Two or more control surfaces are often worked from one servo, with links on opposite or square sides of the shaft. This horn has to offer four directions at 90°, each with a choice of radii from about 7 to 18 mm, for links that take 1.5 mm holes. The shaft gives 1.27 N·m at stall through a 25-tooth spline of 5.9 mm, 3.8 mm long, with the case's top at its foot. An M3 × 6 screw with a 4.8 mm head goes into its end. The horn is pushed on by hand, used dry, and needed 50,000 times a year.

Four arms taper from 9.4 mm at the hub's centre to a 4.6 mm round tip, since the bending moment falls the same way. Each has 1.5 mm holes at 6.8, 10.5, 14.2 and 17.9 mm.

In PA6-GF30, 1.9 mm is thick enough. A stall at the outer hole pulls with 71 N and bends the arm to about 45 MPa near the hub. At the inner hole the pull is 187 N, or 66 MPa on the hole's wall, which is the harder case. Fillets of 1.5 mm join the arms.

The spline is formed by a core pin, 3.2 mm deep and 0.03 mm tight. The hub is 4.9 mm high, so a recess of 0.3 mm under the screw's head brings the web to 1.4 mm and gives the screw 4.6 mm of thread.

The model, in FreeCAD:

```python
"""Cross horn."""

import FreeCAD as App
import Part
from FreeCAD import Vector
from math import acos, asin, cos, pi, radians, sin, tan

DRAFT = 0.5
EDGE = 0.1  # a side, by which the socket's mouth is wider than the spline
SPLINE_TEETH = 25
SPLINE_D = 5.9
SPLINE_ROOT_D = 5.3
CROSS_HORN = (1.9, 8.8, 4.9)
HORN_SOCKET_DEPTH = 3.2
HORN_GRIP = 0.03  # a thumb's push onto the spline
HORN_WEB = 1.4
HORN_SCREW_HOLE = 3.2
HORN_HEAD_RECESS = 5.6
HORN_EDGE = 0.3
LINK_HOLE_D = 1.5
HOLE_RING = (3.4, 0.15)
CROSS_HOLES = [6.8 + 3.7 * k for k in range(4)]
CROSS_ROOT = 9.4
CROSS_TIP_D = 4.6
CROSS_BLEND = 1.5


def polar(radius, angle):
    return radius * cos(angle), radius * sin(angle)


def spline_outline(z, grip=0):
    """The 25 serrations of the output shaft and of the horns."""
    pitch = 2 * pi / SPLINE_TEETH
    corners = [(SPLINE_ROOT_D, -0.42), (SPLINE_D, -0.1), (SPLINE_D, 0.1), (SPLINE_ROOT_D, 0.42)]
    points = [Vector(*polar((d - grip) / 2, (k + part) * pitch), z) for k in range(SPLINE_TEETH) for d, part in corners]
    return Part.Face(Part.makePolygon(points + points[:1]))


def horn(plate, sizes, link_holes, rings=()):
    """A horn as it lies, hub up: a plate with link holes, and a hub with the spline's socket."""
    thick, hub_d, height = sizes
    top_edges = [e for e in plate.Edges if e.CenterOfMass.z > thick - 0.01]
    piece = plate.makeFillet(HORN_EDGE, top_edges)

    hub_h = height - thick
    foot_r = hub_d / 2 + hub_h * tan(radians(2 * DRAFT))
    hub = Part.makeCone(foot_r, hub_d / 2, hub_h, Vector(0, 0, thick))
    piece = piece.fuse(hub).removeSplitter()
    # the full circles at the hub's foot and top
    piece = piece.makeFillet(HORN_EDGE, [e for e in piece.Edges if e.isClosed()])

    socket = spline_outline(height - HORN_SOCKET_DEPTH, HORN_GRIP)
    mouth_h = 2 * EDGE + HORN_EDGE
    recess = height - HORN_SOCKET_DEPTH - HORN_WEB
    cuts = [
        socket.extrude(Vector(0, 0, HORN_SOCKET_DEPTH)),
        Part.makeCone(SPLINE_ROOT_D / 2 - EDGE, SPLINE_D / 2 + EDGE, mouth_h, Vector(0, 0, height - mouth_h)),
        Part.makeCylinder(HORN_SCREW_HOLE / 2, height),
        Part.makeCylinder(HORN_HEAD_RECESS / 2, recess),
    ]
    for x, y in link_holes:
        cuts.append(Part.makeCylinder(LINK_HOLE_D / 2, height, Vector(x, y, 0)))
    for x, y in rings:
        cuts.append(Part.makeCylinder(HOLE_RING[0] / 2, HOLE_RING[1], Vector(x, y, thick - HOLE_RING[1])))
    for tool in cuts:
        piece = piece.cut(tool)
    return piece


def on_arms(radii, arms):
    return [polar(r, radians(360 * k / arms)) for k in range(arms) for r in radii]


def tapered_arm(root, reach, tip_d):
    """One arm along +x: root wide at the hub, round about its last hole."""
    span = (reach**2 + root**2 / 4) ** 0.5
    lean = acos((tip_d / 2) / span)
    x, y = polar(tip_d / 2, pi - asin(root / 2 / span) - lean)
    left, right = Vector(reach + x, y, 0), Vector(reach + x, -y, 0)
    sides = Part.makePolygon([left, Vector(0, root / 2, 0), Vector(0, -root / 2, 0), right])
    tip = Part.Arc(right, Vector(reach + tip_d / 2, 0, 0), left).toShape()
    return Part.Face(Part.Wire(sides.Edges + [tip]))


def make_cross_horn():
    arm = tapered_arm(CROSS_ROOT, CROSS_HOLES[-1], CROSS_TIP_D).extrude(Vector(0, 0, CROSS_HORN[0]))
    arms = [arm.rotated(Vector(0, 0, 0), Vector(0, 0, 1), 90 * k) for k in range(4)]
    plate = arms[0].multiFuse(arms[1:]).removeSplitter()
    # the upright edges where neighbouring arms meet
    corners = [e for e in plate.Edges if e.CenterOfMass.Length < CROSS_ROOT]
    plate = plate.makeFillet(CROSS_BLEND, corners)
    return horn(plate, CROSS_HORN, on_arms(CROSS_HOLES, 4), rings=on_arms(CROSS_HOLES[2:3], 4))


result = make_cross_horn()
Part.show(result)
```
